The large gear of a phone holder's pan drive is also the slipping member of its overload clutch. It is loose on the spindle and squeezed end to end by an 80 N spring.

Heights are above the desk, on the spindle's axis. A steel washer, 16 mm across, presses from below at 55.8. The inner ring of a bearing, 12.9 mm outside and 10 mm bore, is the upper face at 64. The spindle is 9.9 mm there and narrows downward at 0.7 degrees a side. From 62.2 to 64 the wheel passes through a 16.6 mm hole.

The pinion has 14 teeth, module 0.5, 20 degrees, shift +0.3, at 17.58 mm centres; its teeth run from 55.4 to 61.6. The ratio is 4:1. Posts leave a radius of 15.1 mm free.

It must carry 0.12 N m without slipping and slip well below 0.46 N m, smoothly and without grease. 100,000 a year.

Acetal slides evenly on dry steel, at a friction of about 0.2, and moulds into accurate teeth; both jobs are on this one part.

The clutch faces are the two ends of the hub. The lower is 13.6 mm across; the upper is 12.9 mm, so it bears on the bearing's inner ring alone. Inside their chamfer and bore, both have a mean radius of about 5.9 mm, so it slips at 80 × 0.2 × 11.8 mm = 0.19 N m, between the two limits. The pressure is 2 MPa at most.

The bore follows the spindle's taper with 0.1 mm a side, so the wheel is centred but free to turn.

The 56 teeth of module 0.5 have a shift of -0.3 to suit the pinion. Their tips reach a radius of 14.35 mm, inside the posts. The toothed rim is 5.4 mm wide and joined to the hub by a 1.6 mm web in its middle, which keeps sections thin and shrinkage even.

The part in build123d (millimetres):

```python
"""Wheel."""

import math
from functools import cache
from build123d import *

FINE_DRAFT = 0.7  # degrees a side, of the spindle and of the bore that follows it
DECK_Z = 64
BEARING_INNER_D = 12.9
MODULE = 0.5
WHEEL_TEETH = 56
SHIFT = 0.3
BACKLASH = 0.1
WHEEL_Z, WHEEL_W, WHEEL_WEB, WHEEL_RIM_R = 55.8, 5.4, 1.6, 11.8
WHEEL_HUB_D, WHEEL_PLAY = 13.6, 0.2
SPINDLE_D = 9.9
MOTOR_ANGLE = 30


def tan(degrees):
    return math.tan(math.radians(degrees))


def polar(radius, angle):
    return radius * math.cos(math.radians(angle)), radius * math.sin(math.radians(angle))


def turned(*outline):
    """A body of revolution about z, from points of radius and height."""
    with BuildPart() as body:
        with BuildSketch(Plane.XZ):
            Polygon(*outline, align=None)
        revolve(axis=Axis.Z)
    return body.part


def peg(diameter, start, end, draft=FINE_DRAFT):
    """A round boss or core pin on z that narrows from start to end."""
    return turned((0, start), (diameter / 2, start), (diameter / 2 - abs(end - start) * tan(draft), end), (0, end))


def gear_outline(teeth, shift, first):
    """Involute teeth of 20 degrees with round roots; first: the angle of one tooth."""
    pressure = math.radians(20)
    pitch = MODULE * teeth / 2
    base, tip, root = pitch * math.cos(pressure), pitch + MODULE * (1 + shift), pitch - MODULE * (1.25 - shift)
    start = max(base, root + 0.2 * MODULE)
    thickness = MODULE * (math.pi / 2 + 2 * shift * math.tan(pressure)) - BACKLASH / 2

    def half_tooth(radius):
        angle = math.acos(base / radius)
        return math.degrees(thickness / 2 / pitch + math.tan(pressure) - pressure - math.tan(angle) + angle)

    radii, step = (start, (start + tip) / 2, tip), 360 / teeth
    with BuildSketch() as outline:
        with BuildLine():
            for middle in (first + k * step for k in range(teeth)):
                for side in (-1, 1):
                    ThreePointArc(*[polar(r, middle + side * half_tooth(r)) for r in radii])
                Line(*[polar(tip, middle + side * half_tooth(tip)) for side in (-1, 1)])
                ThreePointArc(polar(start, middle + half_tooth(start)), polar(root, middle + step / 2), polar(start, middle + step - half_tooth(start)))
        make_face()
    return outline.sketch


def spindle_radius(z):
    """The spindle's radius at a height below the bearing, from where it narrows downward."""
    return SPINDLE_D / 2 - (DECK_Z - z) * tan(FINE_DRAFT)


@cache
def make_wheel():
    """It is not keyed: the end faces of its hub are the faces of the slip clutch."""
    web = WHEEL_Z + (WHEEL_W - WHEEL_WEB) / 2
    with BuildPart() as wheel:
        extrude(Pos(0, 0, WHEEL_Z) * gear_outline(WHEEL_TEETH, -SHIFT, MOTOR_ANGLE + 180 / WHEEL_TEETH), amount=WHEEL_W, dir=(0, 0, 1))
        add(peg(2 * WHEEL_RIM_R, WHEEL_Z, web, 5), mode=Mode.SUBTRACT)
        add(peg(2 * WHEEL_RIM_R, WHEEL_Z + WHEEL_W, web + WHEEL_WEB, 5), mode=Mode.SUBTRACT)
        hub, top, low = WHEEL_HUB_D / 2, spindle_radius(DECK_Z) + WHEEL_PLAY / 2, spindle_radius(WHEEL_Z) + WHEEL_PLAY / 2
        add(turned((0, WHEEL_Z), (hub, WHEEL_Z), (hub + 0.1, web), (hub + 0.1, web + WHEEL_WEB), (BEARING_INNER_D / 2, DECK_Z), (0, DECK_Z)))
        add(turned((0, WHEEL_Z), (low, WHEEL_Z), (top, DECK_Z - 0.3), (top + 0.3, DECK_Z), (0, DECK_Z)), mode=Mode.SUBTRACT)
    return wheel.part


result = make_wheel()
```
